- Connects a robot's last joint to its tool flange, and leaves a hollow for a loop of cable.
- Datum: the plane where it meets the joint. Depths run toward the tool; angles are seen from the joint.
- Joint side: a Ø68 flange with a Ø48 spigot 4.5 mm long. An O-ring round the spigot, at 2.2 mm depth, seals in this part's bore. Four 3 mm dowels stand 3.5 mm out at 28 mm radius, at 45°, 135°, 225° and 300°.
- A clamp band grips this end down to 4.5 mm depth. It needs a flat-backed Ø68 flange, 2.7 mm thick, on a Ø62 neck.
- Tool side: a Ø85 flange meets it at 14 mm depth, with a Ø64 bore for centring. An O-ring round that bore, out to Ø66.6, seals on this part's face. Six M3 screws of class 12.9 on a 74 mm circle start at 30° and reach 5 mm in. One 3 mm dowel stands 3.5 mm out at 120° on that circle.
- Cable loop: Ø55 over its leads, from 9.8 mm depth on.
- Torque: 86 N m if the joint is stopped hard.
- IP65, outdoors never; 500 a year.

Every working face is round about one axis, so the sleeve is turned from 6061 tube, then drilled, reamed and anodised. Both seats have to run true to each other, which turning gives directly.

The joint end has a Ø48 bore for the spigot and the flat-backed flange for the band. Behind it the bore opens to Ø58, which is the room for the cable loop.

The body grows to Ø85 to match the tool flange. It is 9 mm thick there, enough for blind M3 threads. They and the dowel's hole lie outside the tool flange's O-ring, so they don't leak. A 4 mm spigot, 0.04 mm under Ø64, centres the tool flange.

Six M3 screws at 2.8 kN and 37 mm radius hold 6 × 2,800 × 0.15 × 0.037 = 93 N m by friction, just above the 86 N m asked. The dowel therefore only sets the angle.

The model, in build123d:

```python
"""Flange sleeve. Z points to the joint, and the brief's datum lies at z = -5, so a depth is -5 - z."""

import math
from dataclasses import dataclass
from build123d import *

class Sizes:
    """A set of named sizes."""

    def __init__(self, **sizes):
        vars(self).update(sizes)


SEAM_GAP = 0.5
BAND_LIP = 1
SEAM_DOWELS = (45, 135, 225, 300)  # uneven, so that a link goes on one way only
LEAD_IN, EDGE = 0.5, 0.3
SLIP = 0.04
PIN_SLIP = 0.05  # a dowel's sliding hole is this much over its size; two reamed holes hold their distance to +-0.05
DOWEL_D, DOWEL_L, DOWEL_IN = 3, 8, 4.5
LEAD_ANGLE = 120


def family(**sizes):
    """A size of joint, with the stations of its seams."""
    f = Sizes(**sizes)
    f.sleeve_z = 2 * f.split_z
    f.band_z = f.sleeve_z + SEAM_GAP
    f.ring_w = -f.sleeve_z - 2 * SEAM_GAP - 2 * BAND_LIP
    return f


SMALL = family(
    name="small", d=86, groove=83, split_z=-5, branch_z=61, branch_x=58, length=147, seam_z=100, seam_slope=0.75,
    skin=((43, 0), (43.8, 28), (44, 52), (43.6, 95), (42.9, 147)), blend=(9, 9),
    flange=68, flat_t=2.7, coned_t=1.8, neck=62, spigot=48, spigot_bore=40, ledge_z=-14, seam_pin=(3, 8), dowel_r=28, band_m=3, band_l=12, band_x=37.7,
    land=70, seal=80, mouth=78.5, seat_z=17, seat_to=24, pilot=66, mount_pcd=72, mount_screws=8, mount_m=3, mount_l=16, clamp_z=10.5,
    roller=(45, 61, 8), roller_grams=80, shoulder=50, clamp_t=4, plate_bore=42, hub_pcd=33, hub_angles=(0,), hub_m=5, hub_l=16, hub_seat=-3.5, hub_dowel_r=19,
    boss=30, boss_t=6, boss_pcd=22.5, boss_m=5, boss_l=16, boss_pin=(3, 10), boss_pin_r=11, boss_pin_in=2.5,
    bearing="6804", bearing_grams=18, shaft=(20, 32, 7), shaft_seal=26, shaft_bore=14, tube=(13, 9), tube_bearing=("6701", 12, 18, 4),
    brake=50, brake_pcd=43, brake_nm=0.6, brake_grams=140, lead_d=3, lane_r=37.5, flats=(0, LEAD_ANGLE), wave=1.8, board="Drive board", board_d=68, post=12, post_top=137.4)
FLANGE_D = 85
FLANGE_SEAM = -19
FLANGE_SPIGOT = 4
FLANGE_DOWEL_ANGLE = 120
SLEEVE_BORE = 58
FLANGE_BORE = 64
FLANGE_PCD = 74
PITCH = {2: 0.4, 2.5: 0.45, 3: 0.5, 4: 0.7, 5: 0.8, 6: 1, 8: 1.25, 20: 1.5}
DRILL_POINT = 140
FLIP = Rot(180, 0, 0)


@dataclass(frozen=True)
class Holes:
    """Equal holes. Each place is a mouth, with +Z out of the metal."""

    kind: str  # drill, tap, ream, or sink for a mouth alone
    places: tuple
    d: float
    depth: float
    through: bool = True
    counterbore: tuple = ()  # diameter, depth
    countersink: float = 0
    pitch: float = 0

    @property
    def drill_d(self):
        return {"tap": round(self.d - self.pitch, 2), "ream": round(self.d - 0.2, 1)}.get(self.kind, self.d)

    @property
    def drill_depth(self):
        """The full diameter of the drill reaches this deep."""
        return self.depth + {"tap": 2 * self.pitch, "ream": 0.6}.get(self.kind, 0) * (not self.through)

    def seats(self):
        """Where the heads of its screws bear."""
        return [place * Pos(0, 0, -self.counterbore[1] if self.counterbore else 0) for place in self.places]


def tapped(places, m, depth, through=False, pitch=0):
    """A blind thread runs two pitches past the depth that its screw takes."""
    pitch = pitch or PITCH[m]
    return Holes("tap", tuple(places), m, depth + 2 * pitch * (not through), through, pitch=pitch)


def reamed(places, d, depth, through=False):
    return Holes("ream", tuple(places), d, depth, through)


def sliding(places, d, depth, through=False):
    """Reamed holes that slide over dowels which are pressed into the other piece."""
    return reamed(places, round(d + PIN_SLIP, 2), depth, through)


def spot(r, angle, z=0):
    return Vector(r * math.cos(math.radians(angle)), r * math.sin(math.radians(angle)), z)


def bolt_circle(count, pcd, z, start=0, way=1):
    """Places on a circle about Z, facing +Z or -Z."""
    return [Pos(spot(pcd / 2, start + 360 * k / count, z)) * (FLIP if way < 0 else Pos()) for k in range(count)]


def chamfered(points):
    """Radius and height of an outline whose points are diameter, height and perhaps a chamfer."""
    flat, out = [Vector(p[0] / 2, p[1]) for p in points], []
    for k, (point, here) in enumerate(zip(points, flat)):
        sides = (flat[k - 1], flat[(k + 1) % len(flat)])
        out += [here + (side - here).normalized() * point[2] for side in sides] if len(point) > 2 else [here]
    return [(p.X, p.Y) for p in out]


def half_section(points, frame=Pos()):
    """The sketch of a turned shape, to be revolved about the frame's Z."""
    return Face(Wire.make_polygon([(r, 0, z) for r, z in chamfered(points)])).moved(frame)


def hole_tool(h):
    """What one hole takes out of the metal, from a little above its mouth."""
    over = 2 if h.countersink or h.d >= 8 else 0.1
    if h.counterbore:
        side = [(h.counterbore[0], over), (h.counterbore[0], -h.counterbore[1]), (h.d, -h.counterbore[1])]
    elif h.countersink:
        side = [(h.countersink, over), (h.countersink, 0), (h.d, (h.d - h.countersink) / 2)]
    else:
        side = [(h.d, over)]
    point = h.drill_d / 2 / math.tan(math.radians(DRILL_POINT / 2))
    if h.through:
        side += [(h.d, -h.depth - 0.1), (0, -h.depth - 0.1)]
    elif h.kind == "sink":
        side += [(0, -h.countersink / 2)]
    elif h.kind == "drill":
        side += [(h.d, -h.depth), (0, -h.depth)]
    else:
        side += [(h.d, -h.depth), (h.drill_d, -h.depth), (h.drill_d, -h.drill_depth), (0, -h.drill_depth - point)]
    return Solid.revolve(half_section([(0, over), *side]), 360, Axis.Z)


def cut_holes(patterns):
    """Cuts each pattern of holes into the part that is being built."""
    for holes in patterns.values():
        with Locations(*holes.places):
            add(hole_tool(holes), mode=Mode.SUBTRACT)


def sleeve_end(f):
    """The neck and the flat-backed flange in which a sleeve ends"""
    back = f.split_z - f.flat_t
    return [(f.neck, f.sleeve_z), (f.neck, back), (f.flange, back), (f.flange, f.split_z)]


def seam_dowels(f, z, way, frame=Pos()):
    return [frame * place for angle in SEAM_DOWELS for place in bolt_circle(1, 2 * f.dowel_r, z, angle, way)]


def sleeve_holes(f, frame=Pos(), name="seam"):
    d, length = f.seam_pin
    return {f"{name} dowels": sliding(seam_dowels(f, f.split_z, 1, frame), d, length - DOWEL_IN + 0.5)}


def flange_places(z):
    return bolt_circle(6, FLANGE_PCD, z, 30, -1)


def flange_dowel(z, way):
    return bolt_circle(1, FLANGE_PCD, z, FLANGE_DOWEL_ANGLE, way)


def flange_sleeve_section():
    f, end = SMALL, FLANGE_SEAM - FLANGE_SPIGOT
    return [(SLEEVE_BORE, end, EDGE), (FLANGE_BORE - SLIP, end, LEAD_IN), (FLANGE_BORE - SLIP, FLANGE_SEAM), (FLANGE_D, FLANGE_SEAM, EDGE), (FLANGE_D, f.sleeve_z, EDGE),
            *sleeve_end(f), (f.spigot, f.split_z, LEAD_IN), (f.spigot, f.ledge_z), (SLEEVE_BORE, f.ledge_z)]


def flange_sleeve_holes():
    return {"flange screws": tapped(flange_places(FLANGE_SEAM), 3, 5), "flange dowel": sliding(flange_dowel(FLANGE_SEAM, -1), DOWEL_D, DOWEL_L - DOWEL_IN + 0.5), **sleeve_holes(SMALL)}


section = flange_sleeve_section()
holes = flange_sleeve_holes()

with BuildPart() as piece:
    revolve(half_section(section), Axis.Z)
    cut_holes(holes or {})

result = piece.part
```
